This wheel turns the spindle of a rotary indexing table, driven 60:1 by a worm. 400 are needed a year.

Distances are from the spindle's shoulder, toward the rear:
- The seat is 72.05 mm in diameter and 24 mm long. The shoulder is 99.5 mm across, with ten M6 threads on an 87 mm circle, 12 mm deep.
- The worm's axis crosses at 12 mm, 80 mm from the spindle's axis.
- The worm is hard steel, right-handed and single-start: module 2, pitch diameter 40 mm, tip diameter 44 mm, 20° flanks. The leads of its flanks are 6.18 and 6.38 mm, and its thread thickens toward the motor. Seen from the rear with the worm at the bottom, the motor is on the left.
- A fixed wall stands at 25 mm, outside a diameter of 92 mm. The chamber is 132 mm in diameter.

The peak torque is 147 N m either way, the worm runs at up to 3,000 rpm, and the mesh is splashed with oil.

Sliding against a hard steel worm calls for tin bronze, CuSn12. At 147 N m the teeth carry 147 / 0.06 = 2.5 kN, so I throat the wheel. Its teeth wrap the worm and touch it along lines.

The blank is turned to 127 mm by 24 mm, with a throat of 18 mm radius. The teeth are milled on five axes, because the two flanks have different leads and a hob for them would be special. The roots are rounded for a small ball cutter.

The 72 mm bore is a press fit of 0.05 mm, and ten M6 screws back it up. At 9 kN each and a friction of 0.1 they hold 10 × 9,000 × 0.1 × 0.0435 = 390 N m. Their heads would strike the fixed wall, only 1 mm behind the wheel, so they sit in a recess 100 mm across and 7 mm deep. At least 7 mm of bronze remains between recess and tooth roots.

CAD program (build123d, mm):

```python
"""Worm wheel. Throated: its teeth wrap the worm and touch it along lines.

z = 0 is its rear face, 24 mm from the spindle's shoulder, and z points to the shoulder.
The worm crosses at +X, with the motor toward +Y.
"""

from collections import namedtuple
from math import asin, atan2, cos, degrees, hypot, pi, radians, sin, sqrt, tan, tau
from build123d import *

CLEAR = {4: 4.5, 5: 5.5, 6: 6.6, 8: 9, 10: 11}  # ISO 273 clearance holes
EDGE = 0.5
LeadIn = namedtuple("LeadIn", "d long")  # a step of a turned piece that tapers off to d, for a seal to pass
Screws = namedtuple("Screws", "size length spots")


def circle(d, count, start=0):
    """Evenly spaced places on a bolt circle."""
    return [polar(d / 2, start + 360 * k / count) for k in range(count)]


def polar(r, angle):
    return r * cos(radians(angle)), r * sin(radians(angle))


def length(steps):
    return sum(long for _, long in steps)


MODULE, TEETH, PRESSURE_ANGLE, CENTRES, BACKLASH = 2, 60, 20, 80, 0.03
WORM_PITCH_D, LEAD, DEDENDUM = 2 * CENTRES - MODULE * TEETH, pi * MODULE, 1.2 * MODULE
LEAD_SPREAD = 0.2  # between the two flanks: the thread thickens toward the motor, so each mm inward takes up 0.032 of backlash
WHEEL_D = 127
WHEEL_W = 24
WHEEL_BORE = 72
WHEEL_RECESS = 7
WHEEL_OUT, WHEEL_IN = [(WHEEL_D, WHEEL_W)], [(100, WHEEL_RECESS), (WHEEL_BORE, WHEEL_W - WHEEL_RECESS)]  # turned pieces: (diameter, length)
THROAT_R = WORM_PITCH_D / 2 - MODULE
WHEEL_SCREWS = Screws(6, 25, circle(87, 10))


def contour(steps, side=1, z=0):
    """The (radius, z) line of a stepped outside (side 1) or bore (side -1), with its edges broken."""
    points = []
    for before, step, after in zip([None, *steps], steps, [*steps[1:], None]):
        r, long = step[0] / 2, step[1]
        first, last = (r and long > 2 * EDGE and (not other or type(other) is tuple and side * (r - other[0] / 2) > EDGE) for other in (before, after))
        if type(step) is LeadIn:
            points += [(r, z if first else z + long)]
        else:
            points += [(r - side * EDGE, z), (r, z + EDGE)] if first else [(r, z)]
            points += [(r, z + long - EDGE), (r - side * EDGE, z + long)] if last else [(r, z + long)]
        z += long
    return points


def half_section(outside, inside=None, grooves=(), z=0):
    """The sketch that a turned piece is revolved from."""
    with BuildSketch(Plane.XZ) as section:
        Polygon(*contour(outside, 1, z), *contour(inside or [(0, length(outside))], -1, z)[::-1], align=None)
        for groove in grooves:
            with Locations(((groove.mouth + groove.root) / 4, groove.z + groove.width / 2)):
                Rectangle(abs(groove.mouth - groove.root) / 2, groove.width, mode=Mode.SUBTRACT)
    return section.sketch


def flank_lead(side):
    return LEAD - side * LEAD_SPREAD / 2


def flank(side, turn, height):
    """Where a flank of the worm's gap lies along the axis, so many turns from the middle and so high over the pitch line."""
    return turn * flank_lead(side) + side * (LEAD / 4 + BACKLASH / 2 + height * tan(radians(PRESSURE_ANGLE)))


def wheel_radius(height, z):
    """Where the worm's cylinder, so high over its pitch line, passes the wheel at z from the middle."""
    return CENTRES - sqrt((WORM_PITCH_D / 2 + height) ** 2 - z ** 2)


def wheel_flank(side, z):
    """Points of the flank that the worm generates, as a rack, in the wheel's section at z."""
    rolling, low = flank_lead(side) * TEETH / tau, wheel_radius(1.05 * MODULE, z)
    points = []
    for share in 0, 0.3, 0.6, 0.95:
        x = low + share * (WHEEL_D / 2 - low)
        r = hypot(CENTRES - x, z)
        along = flank(side, (side < 0) + asin(z / r) / tau, r - WORM_PITCH_D / 2) - side * BACKLASH / 2
        slope = side * tan(radians(PRESSURE_ANGLE)) * (CENTRES - x) / r - flank_lead(side) / tau * z / r ** 2
        y = (x - rolling) / slope  # they touch where the normal meets the rolling point
        points.append(Vector(x, y, z).rotate(Axis.Z, degrees((along - y) / rolling)))
    return points


def wheel_gap():
    """The gap between two teeth."""
    sections = []
    for z in [(WHEEL_W + 1) * k / 4 for k in range(-2, 3)]:
        left, right = wheel_flank(1, z), wheel_flank(-1, z)
        middle = left[0] + right[0]
        with BuildLine() as outline:
            Spline(*left[::-1])
            ThreePointArc(left[0], (*polar(wheel_radius(DEDENDUM, z), degrees(atan2(middle.Y, middle.X))), z), right[0])
            Spline(*right)
            Line(right[-1], left[-1])
        sections.append(Face(outline.wire()))
    with BuildPart() as gap:
        loft(sections)
    return gap.part


with BuildPart() as wheel:
    revolve(half_section(WHEEL_OUT, WHEEL_IN), Axis.Z)
    with Locations(*WHEEL_SCREWS.spots):
        Hole(CLEAR[WHEEL_SCREWS.size] / 2)
    with Locations((0, 0, WHEEL_W / 2)):
        Torus(CENTRES, THROAT_R, mode=Mode.SUBTRACT)
        with PolarLocations(0, TEETH):
            add(wheel_gap(), mode=Mode.SUBTRACT)

result = wheel.part
```
